Air and signals reach a robot's turning tool through a rotary feed-through. Its outer ring must not turn with the tool, and this part holds it back. Positions count from the midpoint between the two fixing threads.

- Fixing: two M5 threads, 22 mm apart, in a flat face on the wrist.
- The ring has an 8 mm pin, 34 mm forward. It crosses the plane of the fixing face and ends 6 mm above it.
- The feed-through comes off straight forward with the tool, without loosening this part.
- Worst load: if the ring seizes, the flange drive pushes the pin sideways with 820 N.
- The ring must not be strained by small errors of position.
- Chips and oil mist; 500 a year.

An open fork holds the pin sideways and lets it leave forward. It can be one flat piece, so I cut it by laser from 3 mm S355 and zinc-plate it against the oil and damp.

The slot is 8.5 mm wide, a quarter of a millimetre clear on each side of the pin, so the fork restrains the ring without clamping it. The slot's closed end lies 2 mm behind the pin, and the prongs run 7 mm past its front.

A seized ring gives 820 N x 34 mm = 28 Nm at the screws. There the stay is about 34 mm wide, and with the two holes taken out it sees roughly 80 MPa, well within S355. From there it tapers to 24 mm at the tip, where the bending fades out.

CAD program (CadQuery, mm):

```python
"""Torque stay. X runs forward, and the midpoint between the two fixing threads lies at X = 87, Y = 0; Z = 0 is the fixing face."""

import cadquery as cq

CLEARANCE = {3: 3.4, 4: 4.5, 5: 5.5, 6: 6.6, 8: 9, 10: 11, 12: 13.5}

STAY_BOLTS = [(87, -11), (87, 11)]
STAY_GRIP = 3
STAY_PIN_X = 121

TORQUE_STAY = (
    cq.Workplane("XY")
    .polyline([(80, -18), (132, -12), (132, 12), (80, 18)])
    .close()
    .extrude(STAY_GRIP)
    .edges("|Z and <X")
    .fillet(2)
    .edges("|Z and >X")
    .fillet(3)
    .faces(">Z")
    .workplane(origin=(0, 0, 0))
    .pushPoints(STAY_BOLTS)
    .hole(CLEARANCE[5])
    .pushPoints([(STAY_PIN_X + 9, 0)])
    .slot2D(30, 8.5)
    .cutThruAll()
)

result = TORQUE_STAY
```
